In our plasma cleaner, gas runs through open channels in the underside of the chamber's roof. This part closes them and lets the gas down evenly on the work. It is also the earthed electrode above a live tray at 565 V. The origin is the middle of the channels, on the roof's underside.

- Channels: 10 mm wide, 5 mm deep. Three run along x, each 170 mm long, at y = −60, 0 and 60. One joins them at x = 45, and the gas enters it by a 5 mm hole in the roof at y = −30.
- Threads in the roof: M4 at x = −75, 0 and 75, y = ±45.
- Room: x ±95, y −100 to 122. Way in: the door opening, 190 × 89 mm.
- Tray: 65 mm below the roof; wafers to 150 mm, parts to 50 mm high.

In a run at most 50 cc/min flows, of oxygen, argon, nitrogen or CF4, below 1 mbar. The roof reaches 60 °C. Plan for 150 a year.

One flat sheet can do both jobs, as lid for the channels and as electrode. I cut it from 1.5 mm 5052-H32 and leave it bare, so that it conducts to the roof and has no coating for the plasma to attack. It leaves 63.5 mm above the tray, enough for parts 50 mm high.

At 182 × 150 mm it laps 6 mm past the channels' ends and 10 mm past the outer channels' sides, and keeps 4 mm from each side wall. Six 4.5 mm holes match the roof's threads.

Gas leaves by 27 holes of 0.8 mm, nine under each long channel at 20 mm pitch, spread over 160 × 120 mm. Together they open 27 × 0.503 ≈ 13.6 mm², against 50 mm² in the section of one channel. Area alone doesn't settle it, as gas this thin and slow is held back by drag on the walls: at 50 cc/min the holes take roughly 0.7 mbar, and the longest way through the channels about 0.1. The small holes therefore set the flow, and those far from the inlet get nearly as much as the near ones. They are drilled in a jig after the outline is cut.

The part in CadQuery (millimetres):

```python
"""Gas plate. The earthed electrode; gas falls through it onto the work.
Its lower face lies on z = 0; its upper face, at z = 1.5, goes against the roof's underside."""

import cadquery as cq

CLEARANCE = {2.5: 2.9, 3: 3.4, 4: 4.5, 5: 5.5, 6: 6.6}
SHEET = 1.5  # thickness
GAS_PLATE_W = 182
GAS_PLATE_D = 150
GAS_ROWS, GAS_ROW_PITCH, GAS_HOLES, GAS_HOLE_PITCH, GAS_HOLE_D = 3, 60, 9, 20, 0.8
GAS_PLATE_SCREWS = [(x, y) for x in (-75, 0, 75) for y in (-45, 45)]

plate = (
    cq.Workplane("XY")
    .rect(GAS_PLATE_W, GAS_PLATE_D)
    .extrude(SHEET)
    .edges("|Z")
    .fillet(5)
)
plate = (
    plate.faces(">Z")
    .workplane(origin=(0, 0, SHEET))
    .rarray(GAS_HOLE_PITCH, GAS_ROW_PITCH, GAS_HOLES, GAS_ROWS)
    .hole(GAS_HOLE_D)
)
plate = (
    plate.faces(">Z")
    .workplane(origin=(0, 0, SHEET))
    .pushPoints(GAS_PLATE_SCREWS)
    .hole(CLEARANCE[4])
)

result = plate
```
